A worm reducer stands on two pads, one under each row of its feet, on a welded drive base. Each machine needs both, so order 300 a year.

The base's top lies 172.5 mm below the output shaft, and the reducer's soles 147.5 mm below it. A shim, ground to about 2 mm, goes between pad and foot to bring the shaft in line with a separate bearing. The case is 292 mm long and 155 mm wide. Its M14 foot bolts are 200 mm apart along each row, and the rows are 120 mm apart. The shims are 36 mm wide. Under each foot bolt the base has a 15 mm through hole, where the tap runs out.

A slipping clutch limits the output torque to 2,040 N m. Across the 200 mm between bolts that makes a pull of 10.2 kN on one pair, or 5.1 kN on each bolt. The shaft's lift can add 4 kN to each. The drive works indoors among grinding dust.

The reducer's soles must lie parallel to a shaft that also runs in a fixed bearing. Raised pads give two small faces to mill, instead of the whole base. They are faced and tapped in one setting with that bearing's bore, after welding and stress relief.

I saw each pad from S235 flat bar, 280 x 50 mm, with stock on top. The finished height is 23 mm: 25 mm from base to sole, less the shim.

That height also gives the M14 bolts enough thread in the pad itself. At 9.1 kN, a bolt's 115 mm² carries 79 MPa.

The 50 mm width is centred on the bolt row. It carries the 36 mm shim with 7 mm to spare on each side, and reaches 7.5 mm past the reducer's case. The length runs under the feet at both ends of the case and stops 6 mm short of each end.

CAD program (FreeCAD, mm):

```python
"""Reducer pad. Its faced top is on z = 0, and its underside is welded on the drive base.
It is faced in one setting with the bore of the separate bearing"""

import FreeCAD as App
import Part
from FreeCAD import Vector

FOOT_HOLES_ALONG = 200
REDUCER_PAD_L = 280
REDUCER_PAD_W = 50
REDUCER_PAD_H = 23

FOOT_HOLES = [(s * FOOT_HOLES_ALONG / 2, 0) for s in (-1, 1)]

pad = Part.makeBox(REDUCER_PAD_L, REDUCER_PAD_W, REDUCER_PAD_H,
                   Vector(-REDUCER_PAD_L / 2, -REDUCER_PAD_W / 2, -REDUCER_PAD_H))
for x, y in FOOT_HOLES:
    pad = pad.cut(Part.makeCylinder(14 / 2, REDUCER_PAD_H, Vector(x, y, -REDUCER_PAD_H)))

result = pad
Part.show(result)
```
